Plant staff read a butterfly valve's position from above, through a window with a clear view 58 mm across, so the output shaft needs a pointer that always lies parallel to the valve's disc. Counted down from the shaft's end, the shaft has a hexagon 16.9 mm across flats for 12 mm, a slot 3 mm wide and 3 mm deep across the end, parallel to the disc and square to two flats, then a 19.95 mm round part with a groove of 19 mm root diameter from 14 to 17 mm. The pointer turns 90° in about 35 s and carries no load, but has to come off by hand, without tools, to free the hexagon for a spanner; a housing wall stands 40 mm from the axis, the closed box sees -20 to 50 °C, and 3,000 a year are wanted.

The pointer must fit only in line with the disc, hold itself and pull off by hand. One ABS moulding with snap hooks does this without a screw.

The bar is 56 mm long and 2.5 mm thick, so all of it shows in the 58 mm view. It narrows from 26 mm at the middle to 4 mm at the tips, which makes its direction plain. Both ends are alike, so it may go on either way round.

A tongue 2.8 mm wide and 13 mm long enters the shaft's slot. Its 0.2 mm of play lets the bar turn by at most 0.2 / 13 rad, or 0.9°. Two cheeks steady it on the hexagon.

Two hooks reach down 17 mm and catch about 0.4 mm deep in the groove. Their catches slope on both sides, so they snap on and pull off again. Openings in the bar above the catches let the mould form them with a straight pull.

The model, in CadQuery:

```python
"""Indicator. z = 0 lies on the end of the output shaft. It snaps on and pulls off; its tongue keeps the pointer parallel to the disc."""

import math

import cadquery as cq

PLAY = 0.05
DRAFT = 1
TOP_BUSH = (20, 24, 16, 28, 2)
HAND_HEX = 17
HAND_SLOT = 3
SNAP_GROOVE = (19, 14, 17)
POINTER_T = 2.5
HOOK_W = 5.5
HOOK_R = TOP_BUSH[0] / 2 + PLAY


def quartered(points):
    """An outline that is symmetric both ways, from its first quarter."""
    half = points + [(-x, y) for x, y in reversed(points)]
    return cq.Workplane("XY").polyline(half + [(-x, -y) for x, y in half]).close()


def cheek(inset):
    """The outline of the cheek on the +x side, with all its sides moved inwards."""
    outer = HAND_HEX / 2 + 2 - inset
    inner = HAND_HEX / 2 + 0.05 + inset
    side = HOOK_W + inset
    s = math.sqrt(3)
    upper = [(side, 2 * inner - s * side), (side, outer), (outer / s, outer)]
    lower = [(x, -y) for x, y in reversed(upper)]
    return [(2 * inner / s, 0), *upper, (2 * outer / s, 0), *lower]


def hook_pair(profile):
    """That profile on both sides of the indicator, as wide as a hook, with drafted flanks."""
    hook = cq.Workplane("YZ").polyline(profile).close().extrude(HOOK_W, both=True)
    flanks = (
        cq.Workplane("XY", origin=(0, 0, POINTER_T))
        .rect(HOOK_W, 40)
        .extrude(-20 - POINTER_T, taper=DRAFT)
    )
    return hook.union(hook.mirror("XZ")).intersect(flanks)


def hook_windows():
    r, catch = HOOK_R, SNAP_GROOVE[1]
    return hook_pair([(r - 2, POINTER_T), (r - 1.4, -catch - 0.4), (r - 0.5, -catch - 0.4), (r, -catch), (r + 0.25, POINTER_T)])


r, (_, catch, end) = HOOK_R, SNAP_GROOVE

# two cheeks on the hexagon
cheeks = (
    cq.Workplane("XY")
    .polyline(cheek(0))
    .close()
    .workplane(offset=-7)
    .polyline(cheek(7 * math.tan(math.radians(DRAFT))))
    .close()
    .loft(ruled=True)
)
cheeks = cheeks.union(cheeks.mirror("YZ"))

hooks = hook_pair([(r, 0), (r, -catch), (r - 0.5, -catch - 0.4), (r - 0.5, -catch - 1), (r + 0.4, -end), (r + 1.6, -end), (r + 1.9, 0)])
tongue = cq.Workplane("XY").rect(HAND_SLOT - 0.2, HAND_HEX - 4).extrude(0.5 - HAND_SLOT)
pointer = quartered([(13, 6), (2, 28)]).extrude(POINTER_T).edges("|Z").fillet(1.5)

result = pointer.union(cheeks).union(hooks).union(tongue).cut(hook_windows())
```
